- Front leg of a furry toy spider that runs on hidden wheels: it swings 6° each way at 3.7 Hz and must never carry weight.
- Plugs into a socket: 6.1 mm square at the mouth, corners of 1.65 radius, 8 deep, narrowing 0.6° a side. The socket's axis is level, 11.5 mm above the floor.
- The socket is rolled 14°, so whatever stands square on it leans 14° out to the side. The other side's socket is the mirror image; one leg should fit both.
- Reach at most 125 mm from the socket's mouth and 85 mm above its axis, fur of 2 mm included.
- Children wrench it. It must fold before 0.8 N m reaches the socket, or the drive behind it breaks, and must spring back from less.
- It must hold against a 90 N pull.
- Yearly need: 200,000.

This leg is also the drive's fuse, so its hip is sized first. In semi-rigid PVC a solid round of 5.8 mm folds at 5.8³/6 x 23 MPa = 0.75 N m, just under the limit. A hollow leg would kink or split there.

From the hip it rises steeply to a knee, runs outward and drops to a blunt tip 108 mm out. The core thickens to 8 mm at the knee, so that bending stays at the hip, and tapers to 4 mm at the tip. The 2 mm flock goes on top. With fur the foot hangs 9.5 mm above the floor, which leaves room for sag.

The root end is a 6 mm square tenon, 8 long, with the socket's taper and 0.05 mm all round for glue. A 90 N pull loads the glue to about 0.5 MPa. The whole leg is bent in one plane: it leaves a two-part mould without slides and fits either side.

The model, in CadQuery:

```python
"""Front leg, drawn lying down: from the middle of the socket's mouth, x runs outward along the socket's axis and y up the leg."""

import math
import cadquery as cq

FINE_DRAFT = 0.6
LIMB_PILE = 2
LEG_BENDS = (5.5, 20, 10, 80, 15)  # hip, foot of the thigh, knee, arch of the shin, ankle
LEG_RADII = (4.9, 4.9, 5.7, 6, 5.6, 5, 4)
LEG_LINES = {
    "Front": [(5, 0), (9, 17), (27, 72), (64, 61), (102, 43), (108, 2)],
}
TENON_W = 6
TENON_R = 1.6
TENON_L = 8


def bends_of(line, bends):
    """For each corner of a centre line: where its bend starts and ends, the way in, its axis and its angle."""
    points, out = [cq.Vector(0, 0), *(cq.Vector(*p) for p in line)], []
    for a, b, c, radius in zip(points, points[1:], points[2:], bends):
        u, v = (b - a).normalized(), (c - b).normalized()
        angle = u.getAngle(v)
        reach = radius * math.tan(angle / 2)
        side = math.copysign(radius, u.cross(v).z)
        axis = (0, side), (-side, side)  # in the plane across the start of the bend
        out.append((b - u * reach, b + v * reach, u, axis, math.degrees(angle)))
    return out


def straight(a, b, r0, r1):
    way = b - a
    if r0 == r1:
        return cq.Solid.makeCylinder(r0, way.Length, a, way)
    return cq.Solid.makeCone(r0, r1, way.Length, a, way)


def limb(line, bends, radii, inset=0.0):
    """A tapering round limb along a bent line in the xy plane, with a ball tip."""
    radii = [r - inset for r in radii]
    start, tip = cq.Vector(0, 0), cq.Vector(*line[-1])
    body = cq.Workplane("XY")
    solids = []
    for (begin, end, way, axis, angle), r0, r1 in zip(bends_of(line, bends), radii, radii[1:]):
        across = cq.Plane(origin=begin, xDir=(0, 0, -1), normal=way)
        bend = cq.Workplane(across).circle(r1).revolve(angle, *axis)
        solids += [straight(start, begin, r0, r1), bend.val()]
        start = end
    solids.append(straight(start, tip, *radii[-2:]))
    solids.append(cq.Solid.makeSphere(radii[-1], tip, tip - start, 0, 90, 360))

    body = cq.Workplane(obj=solids[0])
    for solid in solids[1:]:
        body = body.union(cq.Workplane(obj=solid))
    return body


TENON = cq.Sketch().rect(TENON_W, TENON_W).vertices().fillet(TENON_R).reset()


def make_leg(leg):
    tenon = cq.Workplane("ZY").placeSketch(TENON).extrude(TENON_L, taper=FINE_DRAFT)
    return limb(LEG_LINES[leg], LEG_BENDS, LEG_RADII, LIMB_PILE).union(tenon)


result = make_leg("Front")
```
